A sprue picker's column stands on a swivel plate that turns on a fixed foot. This part is pulled down onto the plate to lock it.

Datum: the swivel axis and the plate's top face.
- The plate has a 60 mm bore. The foot's spigot fills it and ends 0.5 mm below the datum.
- An M16 lock screw comes up on the axis and ends 18 mm above the datum. A hand on its handle gives 30 N·m, about 9.4 kN of pull.
- The part must not turn with the screw. Two 8 mm shoulder screws stand in the spigot, 21 mm either side of the axis, with their heads 15.5 mm above the datum.
- A stop-pin track in the plate begins at a radius of 46.8 mm and must stay uncovered.
- Oily surroundings; 300 a year.

The disc has to carry 9.4 kN from a thread in its middle to a ring outside the 60 mm bore. An 86 mm disc of C45 gives that ring and stays 3.8 mm inside the stop-pin track.

It is 15 mm thick, which leaves 0.5 mm under the shoulder screws' heads, so the disc can lift when eased. The weakest section runs across the thread and both holes: 85 N·m on 53.6 x 15 mm gives 42 MPa. The same thickness gives the M16 thread nearly one diameter of engagement.

Two 8.2 mm holes slide on the 8 mm shoulders. They stop the turning but leave the disc free to move up and down.

It is turned from a slice of bar, drilled in a jig and blackened, since paint would creep under the clamping face.

The model, in CadQuery:

```python
"""Clamp disc. Drawn down onto the swivel plate by the lock screw"""

import cadquery as cq

SIDES = (-1, 1)
LEAD_IN = 0.5
DISC_D, DISC_T, DISC_SCREW = 86, 15, 21

clamp = (
    cq.Workplane("XY")
    .circle(DISC_D / 2)
    .extrude(DISC_T)
    .edges("%CIRCLE")
    .chamfer(LEAD_IN)
)

clamp = (
    clamp.cut(cq.Workplane("XY").circle(16 / 2).extrude(DISC_T))
    .cut(
        cq.Workplane("XY")
        .pushPoints([(s * DISC_SCREW, 0) for s in SIDES])
        .circle(8.2 / 2)
        .extrude(DISC_T)
    )
)

result = clamp
```
